Front half of a toy robot's chest. X is across, Y up from the floor, Z forward of the seam; mm.

- Back half: wells for 2.3 × 8 tapping screws at (±21, 207.3), (±34.5, 245), (±32.5, 271)
- Head's neck, 16 × 13, enters at Y 277.5; pelvis's, 28 × 18, at Y 200
- Shoulder armour: 2 mm wall at X ±44.1 to 46.1 with a 48.2 hole round Y 263, notched at Y 285.3 to 289.3; 0.25 N·m must not turn it
- Main board: holes (±26, 221), (±26, 263), Z 13
- Button board: holes (±15.5, 242), Z 28
- Button: 18 across at (0, 242), flange at Z 34.5
- Breast panel: 2.4 pegs at (0, 225), (±12, 263)
- Hoses: 7 mm collars at (±34.3, 210), 27° below level; a 7 × 4 stop sits 3.7 inside
- Room: X ±50, Z 45
- 60,000 a year

Nearly everything here mates at the seam or faces it, so one ABS moulding pulled along Z can carry it all. Walls are 2 mm with 1.5° of draft, but about 1.5 mm under the breast panel and 1.3 mm where the abdomen is sunk.

Six 4.8 mm bosses take the screws. Each ends in a 1 mm spigot that enters the back half, so the halves find each other without a gauge. Six more posts carry the two boards at their own heights.

Neck, waist and hose ports are half openings, which trap their neighbours as the chest closes. At each shoulder a 48 mm neck and a 53 mm flange hold the armour's wall. A key fills the armour's notch: 0.25 N·m at 24 mm is about 10 N on it.

The panel's three pegs sit in slots with 0.6 mm of float. The lower slot centres the panel and the upper two set its height, so small differences in shrinkage do not jam it. A ring behind the 18.25 mm button hole seats the button's flange. Ribs cradle each hose's stop and back it up.

The part in build123d (millimetres):

```python
"""Torso front."""

import math
from bisect import bisect
from functools import cache
from itertools import accumulate
from build123d import *

WALL = 2.0
RIB = 1.2
RELIEF = 0.7
DRAFT, BOSS_DRAFT, BORE_DRAFT, SHUT_DRAFT = 1.5, 0.7, 0.6, 3
COVE = 0.8
GAP = 0.1  # round trapped necks and flanges
PLAY = 0.25
SLIP = 0.05
PILOT_D = 1.9
CLEAR_D = 2.6
WELL_D = 5.0
BOSS_D = 4.8
WELL_BOSS_D = 7.4
SEAT, SPIGOT = 2.4, 1.0
TORSO = [(200.1, -30, 30, 29, 22, 2.3), (212, -36, 36, 33, 25, 2.4), (227, -42, 42, 37, 28, 2.6), (242, -42.5, 42.5, 39, 30, 2.9),
         (255, -42.5, 42.5, 39, 30, 3), (264, -42, 42, 35.5, 28, 3), (271, -39, 39, 31, 25, 2.7), (277.5, -30, 30, 23, 19, 2.4)]
PECS = {212: 0.5, 227: 2, 242: 3, 255: 2, 264: 1.5, 271: 0.5}  # how far the breast stands proud of the bed of the chest panel, at these rows
FLARE_Y, FLARE_END = 263, 44
FLARE = [(18, 11), (26, 16.5), (35, 23), (FLARE_END, 29.5)]  # (x, radius) of the shoulder root
ROOT_R, ROOT_FLANGE_R = 24, 26.5  # the neck and flange that the armour closes round
ROOT_KEY = [(42, FLARE_Y + 22.4), (47.2, FLARE_Y + 22.4), (47.2, FLARE_Y + 26.2), (42, FLARE_Y + 26.2)]
ABDOMEN = [(13, 196), (50, 196), (50, 238), (39, 232), (35, 225), (27, 219), (16, 213), (13, 208)]
PANEL = [(5.5, 221), (6, 229), (11, 235), (13, 243), (11, 251), (11.5, 256), (24, 266), (31, 271.5), (31, 290), (25, 290), (23, 275.5), (15, 273), (7, 268)]
PANEL_PEGS, PEG_D = [(0, 225), (-12, 263), (12, 263)], 2.4
PEG_FLOAT, PEG_SLOTS = 0.6, (90, 0, 0)  # the lower peg's slot centres the panel, and the upper two set its height
DIMPLES = [((23, 259), 3.4), ((27.5, 262), 4), ((32, 265.5), 4.6)]
BUTTON_AT = (0, 242)
BUTTON_D = 18
BUTTON_Z = 34.5
HOSE_D = 4
PORT_AT = (34.3, 210)
PORT_DROOP = 27
HOSE_STOP, COLLAR_FOOT = (7, 4), -3.6  # the sleeve that is crimped on each end of a hose, and the face that it pulls against
STOP_BACK = COLLAR_FOOT - GAP - HOSE_STOP[1]
TORSO_SCREWS = [(21, 207.3), (-21, 207.3), (34.5, 245), (-34.5, 245), (32.5, 271), (-32.5, 271)]
PACK, PACK_Z = [(8, 203.5), (27, 222), (27, 246), (35, 251), (35, 261), (27, 266), (27, 272), (23, 275.3)], 33  # back pack
CELL_BAY = (46, 32.4, 9)
CELL_Y = 255.1
CELL_PLUG_Y, TROUGH, TROUGH_DEEP = 241.7, (-22, 12, 5.6), 12.4  # the plug stands on edge in a trough beside the cell
MAIN_AT = (0, 241)
MAIN_Z = 13
MAIN_HOLES = [(26, -20), (-26, -20), (26, 22), (-26, 22)]
CHEST_Z = 28
CHEST_HOLES = [(15.5, 0), (-15.5, 0)]
NECK, WAIST = (8, 6.5), (14, 9)  # half width and half depth of the trapped necks


def tan(degrees):
    return math.tan(math.radians(degrees))


def polar(radius, degrees, centre=(0, 0)):
    return centre[0] + radius * math.cos(math.radians(degrees)), centre[1] + radius * math.sin(math.radians(degrees))


def symmetric(points):
    """A closed outline from its +X half."""
    return [*points, *[(-x, y) for x, y in points[::-1] if x]]


def union(first, *others):
    return first.fuse(*others) if others else first


def post(at, d, z0, z1, draft=0.0):
    """A round post or hole along Z, d across at z0, narrowing toward z1 by the draft."""
    plane = Plane((at[0], at[1], z0), x_dir=(1, 0, 0), z_dir=(0, 0, z1 - z0))
    high = abs(z1 - z0)
    return Solid.make_cone(d / 2, d / 2 - high * tan(draft), high, plane) if draft else Solid.make_cylinder(d / 2, high, plane)


def grown(points, by):
    """A polygon with every side moved outward."""
    way = by * math.copysign(1, sum(a[0] * b[1] - a[1] * b[0] for a, b in zip(points, [*points[1:], points[0]])))
    normals = [Vector(b[1] - a[1], a[0] - b[0]).normalized() for a, b in zip(points, [*points[1:], points[0]])]
    return [tuple(Vector(p) + (m + n) * (way / (1 + m.dot(n))))[:2] for p, m, n in zip(points, [normals[-1], *normals], normals)]


def outline(points, z=0.0, radius=0.0):
    wire = Wire.make_polygon([(x, y, z) for x, y in points])
    return Face(wire).fillet_2d(radius, wire.vertices()).outer_wire() if radius else wire


def prism(points, z0, z1, draft=1.0, radius=0.0, grow=0.0):
    """A polygon at z0 carried to z1, narrowing by the draft; grow moves its sides outward first."""
    less = abs(z1 - z0) * tan(draft)
    if not draft:
        return Solid.extrude(Face(outline(grown(points, grow), z0, radius and max(radius + grow, 0.3))), (0, 0, z1 - z0))
    return Solid.make_loft([outline(grown(points, by), z, radius and max(radius + by, 0.3)) for by, z in ((grow, z0), (grow - less, z1))], ruled=True)


def oblong(x0, x1, y0, y1):
    return [(x0, y0), (x1, y0), (x1, y1), (x0, y1)]


def turned(profile, axis="Z", arc=360):
    """A solid of revolution from (along, radius) points; 180 degrees gives its half above XY. A list among the points is a smooth run."""
    spot = {"X": lambda a, r: Vector(a, r, 0), "Y": lambda a, r: Vector(-r, a, 0), "Z": lambda a, r: Vector(r, 0, a)}[axis]
    runs = [[spot(*p) for p in item] if isinstance(item, list) else [spot(*item)] for item in profile]
    edges = [Edge.make_spline(run) for run in runs if len(run) > 1]
    edges += [Edge.make_line(a[-1], b[0]) for a, b in zip(runs, [*runs[1:], runs[0]]) if (a[-1] - b[0]).length > 1e-6]
    return Solid.revolve(Face(Wire(edges)), arc, getattr(Axis, axis))


def above(shape, z=0.0):
    return shape.split(Plane.XY.offset(z), Keep.TOP)


def between(shape, axis, a, b, draft=DRAFT):
    """What lies between two planes across X or Y, which both lean inward by the draft; None leaves that end alone."""
    unit = getattr(Axis, axis).direction
    for at, way in ((a, 1), (b, -1)):
        if at is not None:
            shape = shape.split(Plane(unit * at, z_dir=unit * way - Vector(0, 0, tan(draft))), Keep.TOP)
    return shape


def rounded(form, radius, where=lambda edge: True):
    """A half form with its sharp outer edges above the parting rounded. Those of a shell's room are the inside corners of the shell."""
    form, normals = form.solid(), {}
    for face in form.faces():
        for edge in face.edges().filter_by(lambda edge: edge.center().Z > GAP and where(edge)):
            normals.setdefault(edge, []).append(face.normal_at(edge @ 0.5))
    return form.fillet(radius, [edge for edge, (a, *b) in normals.items() if b and a.get_angle(b[0]) > 30 and not form.is_inside(edge @ 0.5 + (a - b[0]) * 0.05)])


def half_round(r, a, b, axis="X"):
    return turned([(a, 0), (a, r), (b, r), (b, 0)], axis, 180)


def even(rows, step):
    """Rows at even steps, on curves that pass through the given ones and never overshoot them."""
    steps = [math.hypot(b[0] - a[0], max(abs(v - u) for u, v in zip(a[1:4], b[1:4]))) for a, b in zip(rows, rows[1:])]
    rates = [[(v - u) / h for u, v in zip(a, b)] for a, b, h in zip(rows, rows[1:], steps)]
    slopes = [rates[0], *([2 * p * q / (p + q) if p * q > 0 else 0 for p, q in zip(a, b)] for a, b in zip(rates, rates[1:])), rates[-1]]
    out, count = [], max(round(sum(steps) / step), 4) + 1
    for i in range(count):
        s, k = i * sum(steps) / (count - 1), 0
        while k < len(steps) - 1 and s > steps[k]:
            s, k = s - steps[k], k + 1
        t, h = s / steps[k], steps[k]
        out.append([(1 + 2 * t) * (1 - t) ** 2 * a + t * (1 - t) ** 2 * h * p + t * t * (3 - 2 * t) * b + t * t * (t - 1) * h * q
                    for a, b, p, q in zip(rows[k], rows[k + 1], slopes[k], slopes[k + 1])])
    return out


def arch(x0, x1, high, n, crest):
    """Thirteen evenly spaced (x, z) of a half section that rises from 1 under the parting. n: 2 an ellipse, 3 full."""
    fine = []
    for k in range(241):
        c, s = math.cos(k * math.pi / 240), abs(math.sin(k * math.pi / 240)) ** (2 / n) if 0 < k < 240 else 0
        half = x1 - crest if c > 0 else crest - x0
        fine.append(Vector(crest + (half - min(tan(DRAFT) * high, half / 2) * s) * math.copysign(abs(c) ** (2 / n), c), (high + 1) * s - 1))
    run = [0, *accumulate((b - a).length for a, b in zip(fine, fine[1:]))]
    spots = [(bisect(run, s := run[-1] * k / 12) - 1, s) for k in range(1, 12)]
    return [fine[0], *(fine[i] + (fine[i + 1] - fine[i]) * ((s - run[i]) / (run[i + 1] - run[i])) for i, s in spots), fine[-1]]


def hood(arc, origin, across, up):
    """A closed section in the plane that across and up span: a spline through the arc's points, and its base."""
    points, pace = [origin + across * p.X + up * p.Y for p in arc], (arc[1] - arc[0]).length
    ways = [(up * way - across * tan(DRAFT)) * pace for way in (1, -1)]
    return Wire([Edge.make_spline(points, ways, parameters=list(range(len(points))), scale=False), Edge.make_line(points[-1], points[0])])


def body(rows, side=1, inset=0.0, crest=None, step=7):
    """The half above XY of a smooth solid lofted along Y, with the heights of that side. inset gives the same form so much further in.
    Both end faces lean by the draft."""
    rows = even([(y, x0, x1, high if side > 0 else low, n) for y, x0, x1, high, low, n in rows], step)
    sections = []
    for k, (y, x0, x1, high, n) in enumerate(rows):
        a, b = rows[max(k - 1, 0)], rows[min(k + 1, len(rows) - 1)]
        run = b[0] - a[0]
        slant = [math.atan2(way * (b[i] - a[i]), run) for i, way in ((1, -1), (2, 1), (3, 1))]
        mean = sum(slant) / 3
        along = inset * math.sin(mean) * 0.9
        by = [inset * min((1 - math.sin(mean) * math.sin(t)) / math.cos(t), 1.6) for t in slant]
        x0, x1, high, y = x0 + by[0], x1 - by[1], high - by[2], y + along
        lean = tan(DRAFT) * (1 - 2 * k / (len(rows) - 1))
        points = arch(x0, x1, high, n, (x0 + x1) / 2 if crest is None else crest)
        sections.append(hood(points, Vector(0, y), Vector(1, 0), Vector(0, lean, 1)))
    solid = above(Solid.make_loft(sections))
    return between(solid, "Y", rows[0][0] + inset, rows[-1][0] - inset) if inset > 0 else solid


def stripe(a, b, wide):
    """The outline of a strip from a to b."""
    side = Vector(b[1] - a[1], a[0] - b[0]).normalized() * (wide / 2)
    return [tuple(Vector(p) + side * way)[:2] for p, way in ((a, 1), (b, 1), (b, -1), (a, -1))]


def around(at, x, y):
    """The outline of an oblong x by y about a point."""
    return oblong(at[0] - x / 2, at[0] + x / 2, at[1] - y / 2, at[1] + y / 2)


def shifted(points, by):
    return [(x + by[0], y + by[1]) for x, y in points]


def rib(a, b, z0=0.0, thick=RIB):
    """A rib under a shell's roof, from a to b, whose free edge is at z0."""
    return prism(stripe(a, b, thick), z0, 45, -BORE_DRAFT)


def pillar(at, z0=0.0, d=BOSS_D):
    """A boss under a shell's roof, whose free end is at z0."""
    return post(at, d, z0, 50, -BOSS_DRAFT)


def well(at, grow=0.0):
    """The well that a screw's head sinks into."""
    return post(at, WELL_D + 2 * grow, SEAT - grow, 50, -BOSS_DRAFT)


def roof(room, at, radius=PILOT_D / 2):
    """How high a hole of that radius may rise in a boss and stay under the wall."""
    spots = [polar(radius, a, at) for a in range(0, 360, 90)]
    return min(max(p.Z for p, _ in room.find_intersection_points(Axis((*spot, 0), (0, 0, 1)))) for spot in spots)


def neck_notch(size, y0, y1, grow):
    """The notch in a wall for a neck that the wall traps; with a negative grow, the neck's own bore."""
    return prism(oblong(-size[0] - grow, size[0] + grow, y0, y1), 0, size[1] + grow, SHUT_DRAFT)


def cut(*shapes):
    add(shapes, mode=Mode.SUBTRACT)


def bore(at, d, z0, z1, draft=BORE_DRAFT, lead=0.3):
    """A cored hole, d across behind its lead-in at z0."""
    way = math.copysign(1, z1 - z0)
    cut(turned([(z0, 0), (z0, d / 2 + lead), (z0 + way * lead, d / 2), (z1, d / 2 - abs(z1 - z0) * tan(draft)), (z1, 0)]).moved(Pos(*at)))


def peg_slot(at, turn, z0, z1):
    """A slot that holds a peg one way, and lets it float the other."""
    with BuildSketch(Plane.XY.offset(z0), mode=Mode.PRIVATE) as plan:
        with Locations(at):
            SlotCenterToCenter(PEG_FLOAT, PEG_D + SLIP, rotation=turn)
    extrude(plan.sketch, z1 - z0, mode=Mode.SUBTRACT)


def hollow(room, side, screws=(), ribs=(), posts=()):
    """Takes the room out of a half shell, less its ribs. The +1 half gets screw bosses with spigots, the -1 half their wells.
    posts: (place, z) of further bosses with a pilot hole."""
    bosses = [pillar(at, 0, BOSS_D if side > 0 else WELL_BOSS_D) for at in screws] + [pillar(at, z) for at, z in posts]
    cut(room.cut(*bosses, *ribs) if bosses or ribs else room)
    if screws and side > 0:
        add([post(at, BOSS_D, 0, -SPIGOT, 8) for at in screws])
    elif screws:
        cut(*[well(at) for at in screws], *[turned([(0, 0), (0, BOSS_D / 2 + 0.15), (SPIGOT, BOSS_D / 2 - 0.05), (SPIGOT, CLEAR_D / 2), (SEAT + 1, CLEAR_D / 2), (SEAT + 1, 0)]).moved(Pos(*at)) for at in screws])
    for at, z in [(at, -SPIGOT) for at in screws if side > 0] + list(posts):
        bore(at, PILOT_D, z, min(roof(room, at), z + 17))


@cache
def torso_form(side, inset=0.0, breast=True):
    """Chest and shoulder roots; without the breast, the bed that the chest panel lies on."""
    rows = [(y, x0, x1, front + breast * PECS.get(y, 0), back, n) for y, x0, x1, front, back, n in TORSO]
    run = [(x + inset * 0.55, r - inset * 0.85) for x, r in FLARE]
    flare = turned([(run[0][0], 0), [*run, (FLARE_END + 4, run[-1][1] + 2.8 - inset * 0.4)], (FLARE_END + 4, 0)], "X", 180)
    flare = between(flare, "X", None, FLARE_END - inset).moved(Pos(0, FLARE_Y))
    return union(body(rows, side, inset, step=7.1), flare, flare.mirror(Plane.YZ))


def back_pack(inset=0.0):
    return prism(symmetric(PACK), 8, PACK_Z - inset, 3, 4, -inset)


def cell_pocket(grow=0.0):
    bay = prism(around((0, CELL_Y), *CELL_BAY[:2]), PACK_Z - CELL_BAY[2] - grow, PACK_Z + 1, -1, 1, grow)
    return union(bay if grow else rounded(bay, COVE, lambda edge: edge.center().Z < PACK_Z), plug_trough(TROUGH[1], PACK_Z - TROUGH_DEEP - grow, grow))


def plug_trough(end, z, grow=0.0):
    return prism(oblong(TROUGH[0], end, CELL_PLUG_Y - TROUGH[2] / 2 + 0.1, CELL_PLUG_Y + TROUGH[2] / 2), z, PACK_Z - CELL_BAY[2] + 0.5, -BORE_DRAFT, 0, grow)


def torso_room(side, inset=WALL):
    room = torso_form(side, inset)
    if side > 0:
        return room.cut(prism(symmetric(PANEL[:8]), 12, 46, -1, 0, inset).cut(torso_form(1, inset + 0.2, False)))
    return union(room, back_pack(inset)).cut(cell_pocket(inset * 0.8))


def port_frame():
    return Pos(*PORT_AT) * Rot(0, 0, -PORT_DROOP)


def notched_rib(x, y0, y1, d):
    """A rib across the X axis, with half a hole round it."""
    return rib((x, y0), (x, y1)).cut(half_round(d / 2, x - 2, x + 2))


def stop_ribs():
    """One rib cradles each hose's stop, and one stands behind it, notched for the cores."""
    left = [r.moved(port_frame()) for r in (notched_rib(COLLAR_FOOT - 1.3, -5.5, 5.5, HOSE_STOP[0] + GAP), notched_rib(STOP_BACK - GAP - RIB / 2, -8.4, 0.3, HOSE_D))]
    return [*left, *[r.mirror(Plane.YZ) for r in left]]


def torso_notches():
    """The openings along the seam: neck, waist, shoulder roots and hose ports."""
    sides = [between(half_round(ROOT_R - WALL, 39.5, 53), "X", None, 52, SHUT_DRAFT).moved(Pos(0, FLARE_Y)),
             half_round(3.6, -3.5, 3).moved(port_frame())]
    return [neck_notch(NECK, 274, 281, GAP), neck_notch(WAIST, 197, 204, GAP), *sides, *[s.mirror(Plane.YZ) for s in sides]]


def torso_shell(side):
    """What front and back have alike: the skin with its sunk abdomen, and the necks for the armour."""
    add(torso_form(side))
    sunk = [prism([(way * x, y) for x, y in ABDOMEN], -1, 45, -1, 2) for way in (1, -1)]
    if side > 0:
        sunk += [post(at, d, 15, 45, -1) for at, d in DIMPLES]
        for valley in (prism(symmetric(PANEL), -1, 45, -0.5, 1.5, -0.1), prism(symmetric(PANEL[:7]), 37.5, 43.5, -30, 0, -0.3)):
            cut(valley.cut(torso_form(1, RELIEF, False)))
    cut(Compound(sunk).cut(torso_form(side, RELIEF)))
    groove = FLARE_END + WALL + 2 * GAP
    root = union(half_round(ROOT_R, 41.8, groove + 1), between(half_round(ROOT_FLANGE_R, groove - 1, groove + 4), "X", groove, groove + 2.6))
    root = union(root.moved(Pos(0, FLARE_Y)), prism(ROOT_KEY, 0, 2.5, 3))
    add([root, root.mirror(Plane.YZ)])


with BuildPart() as part:
    torso_shell(1)
    posts = [(at, MAIN_Z) for at in shifted(MAIN_HOLES, MAIN_AT)] + [(at, CHEST_Z) for at in shifted(CHEST_HOLES, BUTTON_AT)]
    seat = post(BUTTON_AT, BUTTON_D + 3.4, BUTTON_Z, 45, -1)
    hollow(torso_room(1), 1, TORSO_SCREWS, [seat, *stop_ribs()], posts)
    cut(*torso_notches(), post(BUTTON_AT, BUTTON_D + PLAY, BUTTON_Z - 1, 45))
    for at, turn in zip(PANEL_PEGS, PEG_SLOTS):
        peg_slot(at, turn, 28, 45)

result = part.part
```
